- Holds two floor doors of a drone's cargo box shut at one end, and frees both at once.
- Datum: the axis of the servo-driven shaft it sits on. The shaft's end is 8 mm round, with two flats 6 mm apart.
- Each door has a 5 mm steel pin, parallel to the shaft. Shut, the pins' centres lie 16.6 mm below the axis and 7 mm either side.
- Pin loads: 22 N each down when a full carton is dropped, 90 N each in a hard landing.
- The servo gives 0.8 N m steadily and turns 95°. Both pins must then be free to fall.
- On closing, the pins may hang a little low and must be gathered up.
- A person must be able to turn it by hand with the power off.
- Outdoors, in salt air. 80 a year.

The servo should not have to fight the carton's weight. So the finger's inner face is an arc about the shaft, at 20.5 mm radius, and both pins rest on it. Their load then points through the shaft, and only friction is left: 48 N × 0.3 × 20.5 mm = 0.3 N m.

The hook is cut by laser from 3 mm 304 stainless, tumbled smooth and passivated. It needs no coating for the pins to wear off. The finger is 5.5 mm deep. In a hard landing it bends at about 170 MPa where it meets its 7 mm arm, below the steel's yield of some 210.

Toward the tip the inner face falls away by 3.5 mm. That ramp catches low pins and lifts them home. Turned by 95°, the tip has passed the far pin.

A tail reaches 42 mm below the shaft's axis and ends in a toe 10 mm long, as a handle. The hole has two flats, 0.1 mm larger than the shaft's.

The model, in FreeCAD:

```python
"""Latch hook. The finger is an arc about the shaft, so the servo meets only the friction of the doors' pins. Its tip is a ramp."""

import math
import FreeCAD as App
import Part
from FreeCAD import Vector

HORN_PIN_D = 5
CATCH_R = 18
HOOK_T, HOOK_HUB, HOOK_FINGER, HOOK_ARM, HOOK_FLATS = 3, 16, 5.5, 7, (8, 6)
HOOK_ANGLES, HOOK_TIP = (-55, -31, 47), 2  # tip, end of the ramp and root, from straight down
HOOK_TAIL, HOOK_TOE, HOOK_TAIL_W = 39, 10, 6  # by its tail the hook is turned by hand when the power is off


def polar(radius, degrees):
    return Vector(radius * math.cos(math.radians(degrees)), radius * math.sin(math.radians(degrees)), 0)


def flats(d, across):
    return Part.makeCylinder(d / 2, HOOK_T).common(Part.makeBox(across, d, HOOK_T, Vector(-across / 2, -d / 2, 0)))


def arm_side(radius, side):
    """Point at this radius on the left (1) or right (-1) side of the arm, seen from the shaft."""
    return polar(radius, root + side * math.degrees(math.asin(HOOK_ARM / 2 / radius)))


def line(a, b):
    return Part.LineSegment(a, b).toShape()


def arc(a, b, c):
    return Part.Arc(a, b, c).toShape()


inner, (tip, ramp, root) = CATCH_R + HORN_PIN_D / 2, [a - 90 for a in HOOK_ANGLES]
outer, hole = inner + HOOK_FINGER, flats(*(size + 0.1 for size in HOOK_FLATS))

# Hub, open towards the arm
half_gap = math.degrees(math.asin(HOOK_ARM / HOOK_HUB))
hub = Part.makeCircle(HOOK_HUB / 2, Vector(0, 0, 0), Vector(0, 0, 1), half_gap, 360 - half_gap)
hub.rotate(Vector(0, 0, 0), Vector(0, 0, 1), root)

hub_left, hub_right = arm_side(HOOK_HUB / 2, 1), arm_side(HOOK_HUB / 2, -1)
arm_inner, arm_outer = arm_side(inner, -1), arm_side(outer, 1)
ramp_end, ramp_tip, finger_tip = polar(inner, ramp), polar(outer - HOOK_TIP, tip), polar(outer, tip)

# Tail, with its toe to the left
r = HOOK_TAIL_W / 2
tail_y = -math.sqrt(outer**2 - r**2)
tail_left, tail_right = Vector(-r, tail_y, 0), Vector(r, tail_y, 0)
heel, toe = Vector(0, -HOOK_TAIL, 0), Vector(-HOOK_TOE, -HOOK_TAIL, 0)
toe_corner = Vector(-r, -HOOK_TAIL + r, 0)
up, right = Vector(0, r, 0), Vector(r, 0, 0)

outline = Part.Wire([
    hub,
    line(hub_right, arm_inner),
    arc(arm_inner, polar(inner, -90), ramp_end),
    line(ramp_end, ramp_tip),
    line(ramp_tip, finger_tip),
    arc(finger_tip, polar(outer, ramp), tail_left),
    line(tail_left, toe_corner),
    line(toe_corner, toe + up),
    Part.makeCircle(r, toe, Vector(0, 0, 1), 90, 270),
    line(toe - up, heel - up),
    arc(heel - up, heel + polar(r, -45), heel + right),
    line(heel + right, tail_right),
    arc(tail_right, polar(outer, root), arm_outer),
    line(arm_outer, hub_left),
])
hook = Part.Face(outline).extrude(Vector(0, 0, HOOK_T))

# Upright edges where the arm meets the hub and the finger
corners = []
for e in hook.Edges:
    c = e.CenterOfMass
    if e.BoundBox.ZLength > HOOK_T / 2 and math.hypot(c.x, c.y) < inner + 0.01 and c.x > 0 > c.y:
        corners.append(e)
hook = hook.makeFillet(1.5, corners)

result = hook.cut(hole).removeSplitter()
Part.show(result)
```
